- Leads a signal cable out of a servo motor's side and keeps pull, push and twist off its cores.
- Datum: the flat seat on the motor, at the end where the cable enters; x runs along the cable, z off the seat.
- Seat: 15.5 long, 18.4 wide. Two 2.2 x 8 tapping screws at x = 10.9, y = ±7.2, need about 6 mm in the motor.
- Cable: 5 mm, axis at z = 3.5. A hexagonal ferrule, 6.8 across flats, is crimped on it from x = 4.1 to 7.1.
- Rubber bush at the entry: 1.05 mm round the cable in its neck, 1.6 long, then a tail 1.2 thick and 1.2 long. It must be squeezed tight.
- Behind the ferrule eight 0.8 mm cores turn down through a slot that ends at x = 12.9.
- Height allowed: 12 mm. About 100 °C, IP40.
- 20,000 a year.

It is a hood open toward the motor, so everything inside can be moulded from below in one pull. Glass-filled PBT stands the 100 °C.

The ferrule does the holding. The upper half of its seat is hexagonal, with 0.1 mm of play at the flats, so the cable cannot twist. A rib of 0.9 mm at each end stops it both ways. The end play is 0.4 mm in all at the open side, but the ribs' draft of 1° leaves 0.16 mm of it at the top of the ferrule.

The front wall is 1.5 mm thick and drops into the bush's neck. Its arch leaves only 0.75 mm for 1.05 mm of rubber, a squeeze of 29% at the sides. Behind the second rib there is open room for the cores to turn down.

Cable, rubber and a 1.3 mm roof add up to 8.5 mm of height. The rear slopes down. The screw heads sit in side notches on feet 1.8 mm thick, which leaves 6.2 mm of screw in the motor. The thick sides are cored from below, to even out the walls.

The part in CadQuery (millimetres):

```python
"""Encoder outlet."""

import math
import cadquery as cq

SIDE = 42
ENCODER_D = 5
ENCODER_OUTLET_AT, ENCODER_OUTLET_L, ENCODER_OUTLET_W, ENCODER_SLOPE = 63.8, 15.5, 18.4, (5.8, 4.6)
ENCODER_SCREW_AT = 74.7
ENCODER_SCREW_Y = 7.2
ENCODER_FOOT = 1.8
OUTLET_WALL, OUTLET_FRONT, OUTLET_DRAFT, OUTLET_EDGE_R, OUTLET_INNER_R = 1.3, 1.5, 1, 0.8, 0.35
OUTLET_NOTCH, OUTLET_HOLE_D = 4.5, 2.4
BUSH_FLOOR = 1
BUSH_NECK = 1.05
BUSH_TAIL = 1.2
BUSH_TAIL_L = 1.2
BUSH_SQUEEZE = 0.3
FERRULE_X, FERRULE_L, FERRULE_WALL, FERRULE_PLAY, SEAT_END_PLAY, SEAT_RIB = 4.1, 3, 0.9, 0.1, 0.2, 0.9
CORES_X = FERRULE_X + FERRULE_L + SEAT_END_PLAY + SEAT_RIB


def lean(height, draft):
    return height * math.tan(math.radians(draft))


ENCODER_SCREWS = [(ENCODER_SCREW_AT, side * ENCODER_SCREW_Y) for side in (1, -1)]


def cable_height(cable):
    return cable / 2 + BUSH_FLOOR


def outlet_height(cable):
    return cable + BUSH_FLOOR + BUSH_TAIL + OUTLET_WALL


def arch(cable, rubber, x):
    """The section of a bush: round over the cable, flat on the motor."""
    radius, middle = cable / 2 + rubber, cable_height(cable)
    foot = radius + lean(middle, OUTLET_DRAFT)
    return (
        cq.Workplane("YZ", origin=(x, 0, 0))
        .moveTo(-radius, middle)
        .lineTo(-foot, 0)
        .lineTo(foot, 0)
        .lineTo(radius, middle)
        .threePointArc((0, middle + radius), (-radius, middle))
        .close()
    )


def outlet_notches(places, foot, height):
    return (
        cq.Workplane("XY", origin=(0, 0, foot))
        .pushPoints([(x, y + math.copysign(OUTLET_NOTCH / 2, y)) for x, y in places])
        .slot2D(2 * OUTLET_NOTCH, OUTLET_NOTCH, 90)
        .extrude(height, taper=-OUTLET_DRAFT)
    )


def outlet_chamber(start, end, half):
    """A chamber between two cross walls, from half its section (y, z)."""
    top = half[-1][1]
    slant = lean(top, OUTLET_DRAFT)
    lengthwise = (
        cq.Workplane("XZ")
        .polyline([(start, 0), (end, 0), (end - slant, top), (start + slant, top)])
        .close()
        .extrude(SIDE, both=True)
    )
    return (
        cq.Workplane("YZ", origin=(start, 0, 0))
        .polyline([*half, *[(-y, z) for y, z in half[::-1]]])
        .close()
        .extrude(end - start)
        .intersect(lengthwise)
    )


def outlet_room(cable, wide, end, roof):
    """The inside of an outlet: the bush's tail, the ferrule's seat between its two ribs, and the room for the cores under the line of the roof."""
    middle, top = cable_height(cable), outlet_height(cable) - OUTLET_WALL
    tail, flat = cable / 2 + BUSH_TAIL + 0.1, cable / 2 + FERRULE_WALL + FERRULE_PLAY
    corner, seat = flat / math.cos(math.radians(30)), FERRULE_X - SEAT_END_PLAY
    cores = (
        cq.Sketch()
        .push([((CORES_X + end) / 2, 0)])
        .rect(end - CORES_X, 2 * wide)
        .reset()
        .vertices()
        .fillet(0.6)
    )
    return (
        cq.Workplane("XY")
        .placeSketch(cores)
        .extrude(outlet_height(cable), taper=OUTLET_DRAFT)
        .intersect(cq.Workplane("XZ").polyline(roof).close().extrude(SIDE, both=True))
        .faces(">Z")
        .edges("|X")
        .fillet(OUTLET_INNER_R)
        .union(arch(cable, BUSH_NECK - BUSH_SQUEEZE, 0).extrude(OUTLET_FRONT + BUSH_TAIL_L / 2))
        .union(outlet_chamber(OUTLET_FRONT, seat - SEAT_RIB, [(tail + lean(top, OUTLET_DRAFT), 0), (tail, top)]))
        .union(outlet_chamber(seat, CORES_X - SEAT_RIB, [(corner + lean(middle, OUTLET_DRAFT), 0), (corner, middle), (corner / 2, middle + flat)]))
        .union(arch(cable, FERRULE_PLAY, OUTLET_FRONT + BUSH_TAIL_L / 2).extrude(CORES_X - OUTLET_FRONT))
    )


def encoder_outlet_room():
    end, top, (run, drop) = ENCODER_OUTLET_L - OUTLET_WALL, outlet_height(ENCODER_D) - OUTLET_WALL, ENCODER_SLOPE
    return outlet_room(ENCODER_D, ENCODER_D / 2 + BUSH_TAIL + 0.1, end, [(0, 0), (end + 1, 0), (end + 1, top - drop), (end + 1 - run, top), (0, top)])


def encoder_outlet_pockets():
    # the thick sides are cored from below
    length = ENCODER_SCREW_AT - ENCODER_OUTLET_AT - OUTLET_NOTCH / 2 - OUTLET_WALL - OUTLET_FRONT
    inner, outer = ENCODER_D / 2 + BUSH_TAIL + OUTLET_WALL, ENCODER_OUTLET_W / 2 - OUTLET_WALL
    pockets = (
        cq.Sketch()
        .push([(OUTLET_FRONT + length / 2, side * (inner + outer) / 2) for side in (1, -1)])
        .rect(length, outer - inner)
        .reset()
        .vertices()
        .fillet(0.6)
    )
    return cq.Workplane("XY").placeSketch(pockets).extrude(outlet_height(ENCODER_D) - OUTLET_WALL, taper=OUTLET_DRAFT)


height, (run, drop) = outlet_height(ENCODER_D), ENCODER_SLOPE
screws = [(at - ENCODER_OUTLET_AT, y) for at, y in ENCODER_SCREWS]
slope = (
    cq.Workplane("XZ")
    .polyline([(ENCODER_OUTLET_L - run, height), (ENCODER_OUTLET_L, height - drop), (ENCODER_OUTLET_L, height)])
    .close()
    .extrude(SIDE, both=True)
)
outlet = (
    cq.Workplane("XY")
    .center(ENCODER_OUTLET_L / 2, 0)
    .rect(ENCODER_OUTLET_L, ENCODER_OUTLET_W)
    .extrude(height, taper=OUTLET_DRAFT)
    .cut(slope)
    .faces("<Y or >Y")
    .edges()
    .filter(lambda edge: edge.Center().z > 1 and edge.Center().x > 1)
    .fillet(OUTLET_EDGE_R)
    .cut(outlet_notches(screws, ENCODER_FOOT, height))
    .cut(encoder_outlet_room())
    .cut(encoder_outlet_pockets())
    .cut(cq.Workplane("XY").pushPoints(screws).circle(OUTLET_HOLE_D / 2).extrude(height))
)

result = outlet
```
